A crossed roller bearing in a robot's wrist sits in an open seat. This part keeps its outer ring down while the inner ring turns with the hand.

- Datum: wrist axis and the housing's flat face.
- The outer ring is 41 mm across and stands about 0.1 mm proud of that face. The inner ring reaches 32.2 mm diameter, and a 28 mm hub passes through it.
- The housing has six M2.5 threads on a 47.5 mm circle.
- All this lies in a cover with a 54 mm bore. The turning collar begins 14.8 mm from the housing's face.
- A 25 N push on the fingertips, 150 mm away, tilts the bearing with 3.75 N m.
- Indoors, dry. The series takes 100 a year.

A flat washer with six holes is enough, laser-cut from aluminium sheet and drilled in a jig.

The bore is 36 mm. It overlaps the bearing's outer ring by 2.5 mm all round and stays 1.9 mm clear of the turning inner ring. The outside is 53 mm, half a millimetre short of the cover's bore on each side, which leaves 1.3 mm of metal outside the 2.9 mm screw holes.

The tilt puts 3.75 / 0.041 = 91 N on one side of the ring. The screws hold it 4.5 mm further out. If a single screw's share of the ring takes it all, 22 mm wide and 2.28 mm thick, the bending stress is about 22 MPa. As the bearing stands proud, the ring meets it first and the screws pull it tight there. At 0.5 N m each screw pulls with about 1 kN, which also bends the rim down to the housing and loads the ring more than the tilt does. Dished by 0.12 mm over 6 mm, it carries 70,000 x 0.02 x 1.14 / 18 = 89 MPa at the bore. Between bearing and rim the screw adds 1000 x 3.25 x 2.75 / 6 / 19 = 78 MPa at its hole. Even if all three met in one place, 189 MPa would stay below the 240 MPa at which 6061-T6 sheet yields, so the ring is cut from that. Screw heads on top still leave more than 9 mm to the collar.

The model, in build123d:

```python
"""Wrist ring. z = 0 is its face on the bearing, about 0.1 mm off the housing's face; z points to the hand."""

import math
from build123d import *

CLEAR = {2.5: 2.9, 3: 3.4, 4: 4.5, 5: 5.5, 6: 6.6, 8: 9}
FAR = 600
RING_T, RING_BORE, RING_CIRCLE, WRIST_RING_D = 2.28, 36, 47.5, 53
ON_BASE = (Align.CENTER, Align.CENTER, Align.MIN)
CENTRE = ((0, 0),)
CUT = Mode.SUBTRACT


def ring_of(diameter, count, start=0):
    return [(diameter / 2 * math.cos(a), diameter / 2 * math.sin(a)) for a in (math.radians(start + 360 * k / count) for k in range(count))]


def boss(d, low, high, at=CENTRE, on=Plane.XY, mode=Mode.ADD):
    """Cylinders at points of a plane, from low to high along its normal."""
    with Locations(on.offset(low)), Locations(*at):
        Cylinder(d / 2, high - low, align=ON_BASE, mode=mode)


def hole(d, low=-FAR, high=FAR, at=CENTRE, on=Plane.XY):
    boss(d, low, high, at, on, CUT)


WRIST_RING_HOLES = ring_of(RING_CIRCLE, 6, 30)

with BuildPart() as ring:
    boss(WRIST_RING_D, 0, RING_T)
    hole(RING_BORE)
    hole(CLEAR[2.5], at=WRIST_RING_HOLES)

result = ring.part
```
